At the back of a motor tiller, a removable arm carries the bar that drags in the soil. Design the bracket that the arm is pinned to.
Datum: the centre of the machine's flat steel rear face, 130 mm wide and 88 mm high.
- The bracket is fixed permanently to that face.
- The arm ends in an upright sleeve, 28 mm outside and 69.5 mm long, centred 30 mm behind the face.
- A 16 mm pin drops through from above; from head to clip it spans 80 mm.
- Two M10 screws on the arm push forward against the bracket, 34 mm to either side and 14 mm above centre, to keep the arm straight. Their tips end 5 mm behind the face.
- Load: 500 N rearward, up to 360 mm below centre.
- Wet soil, outdoor storage.
- 4,000 a year.

The pin needs support above and below the sleeve, so I bend one plate into a channel lying open to the rear. With 5 mm S235 and 80 mm over the flanges, the gap is 70 mm: the sleeve has 0.5 mm of play and the pin's span is filled.

The drag load tips the sleeve's top forward, and the tight screws stop it before the pin's play is used up. About their tips the load gives 500 N x 0.374 m = 187 Nm. The lower flange's middle is 51.5 mm below them, so that flange takes 3.6 kN. On a 16 mm pin this is 45 MPa of bearing pressure. Nearly 14 mm of metal remains behind the 16.5 mm hole.

The web is 104 mm wide, so both screws land on flat plate, and its 5 mm puts their seat where it is asked for. The blank is laser-cut and bent to a 5 mm inside radius. The pin holes are drilled through both flanges after bending, so they line up. The rear corners are rounded to 20 mm. It is welded on, then powder-coated.

The part in CadQuery (millimetres):

```python
"""Hitch.

x runs to the right, y forward and z up; the centre of the machine's rear face is at (0, -190, 226).
front_y is the bracket's open edge, at the rear.
"""

import cadquery as cq

rear_y = -190
hitch_t, hitch_z, hitch_y, hitch_pin_d = 5, (186, 266), -220, 16

(low, high), half = hitch_z, 52
front_y = hitch_y - 22
bend_y = rear_y - 2 * hitch_t

# The section of bent sheet
section = (
    cq.Workplane("YZ", origin=(-half, 0, 0))
    .moveTo(front_y, low)
    .lineTo(bend_y, low)
    .tangentArcPoint((2 * hitch_t, 2 * hitch_t))
    .lineTo(rear_y, high - 2 * hitch_t)
    .tangentArcPoint((-2 * hitch_t, 2 * hitch_t))
    .lineTo(front_y, high)
    .lineTo(front_y, high - hitch_t)
    .lineTo(bend_y, high - hitch_t)
    .tangentArcPoint((hitch_t, -hitch_t))
    .lineTo(rear_y - hitch_t, low + 2 * hitch_t)
    .tangentArcPoint((-hitch_t, -hitch_t))
    .lineTo(front_y, low + hitch_t)
    .close()
)

# The outline from above, with round rear corners and the pin hole
outline = (
    cq.Workplane("XY")
    .moveTo(-half, 0)
    .lineTo(-half, front_y + 20)
    .tangentArcPoint((20, -20))
    .lineTo(half - 20, front_y)
    .tangentArcPoint((20, 20))
    .lineTo(half, 0)
    .close()
    .moveTo(0, hitch_y)
    .circle((hitch_pin_d + 0.5) / 2)
)

result = section.extrude(2 * half).intersect(outline.extrude(400))
```
